When a book robot's drawer is locked it must stay shut, and when it is unlocked the posting flap above must be blocked. One piece on the lock's spindle does both; 250 a year. Datum: spindle axis, seen from the front.
- Spindle: 8 mm square, 2.84 long, M4 screw and 12 mm washer behind. It turns 90° clockwise to lock.
- Drawer rim, 15 to 16.5 below the axis, has a slot 80 wide and 5.5 deep fore and aft. Locked, the piece must stand in it against a pull of 200 N.
- Flap: hangs 1.6 in front of the piece, lower edge 20.5 above the axis. Unlocked, the piece must stop a push of 100 N there.
- A magnet, 10 × 3, must face a sensor 29 to the right of the axis when locked, and only then.
- Room: a radius of 42 round the axis, but only 15 to its left from 7 to 12 above it, where a window in the book chute ends.

The two jobs are a quarter turn apart, so the piece is an L: a blade that swings from right to bottom, and a finger that swings from top to right. Both reach 38 mm from the axis and are 18 wide. The blade passes 21 below the rim, and the finger overlaps the flap by 17.

Laser-cut sheet gives this shape directly. At 3.04 mm it stands 0.2 proud of the spindle's square, so the washer clamps it, and it has 1.2 a side in the rim's slot. The pull on the drawer strains the piece most at the edge of the square hole, 4.1 below the axis, where the hole leaves 18 - 8.2 = 9.8 of the blade's width: at most 200 × (16.5 - 4.1) / (9.8 × 3.04² / 6) = 164 MPa. Stainless 304 yields at about 205, so it holds, with a fifth to spare.

The magnet sits in a 10.2 hole in the finger at 29 mm. Stainless 304 isn't magnetic, so it doesn't short the magnet's field.

The part in CadQuery (millimetres):

```python
"""Lock cam. Its blade (+x) turns down into the bin's rim. Until then its finger (+y) stands behind the flap, so no book is posted behind a drawn bin.
When it is locked, the magnet in the finger faces the lock switch."""

import cadquery as cq

GAUGE_11 = 3.04
LOCK_SQUARE = 8
CAM_L = 38
CAM_W = 18
CAM_T = GAUGE_11
MAGNET_D = 10
MAGNET_R = 29

blade = (
    cq.Workplane("XY")
    .center((CAM_L - CAM_W / 2) / 2, 0)
    .slot2D(CAM_L + CAM_W / 2, CAM_W)
    .extrude(CAM_T)
)
finger = (
    cq.Workplane("XY")
    .center(0, (CAM_L - CAM_W / 2) / 2)
    .slot2D(CAM_L + CAM_W / 2, CAM_W, 90)
    .extrude(CAM_T)
)
lock_hole = cq.Workplane("XY").rect(LOCK_SQUARE + 0.2, LOCK_SQUARE + 0.2).extrude(CAM_T)
magnet_hole = cq.Workplane("XY").center(0, MAGNET_R).circle((MAGNET_D + 0.2) / 2).extrude(CAM_T)

cam = blade.union(finger).cut(lock_hole).cut(magnet_hole)

result = cam
```
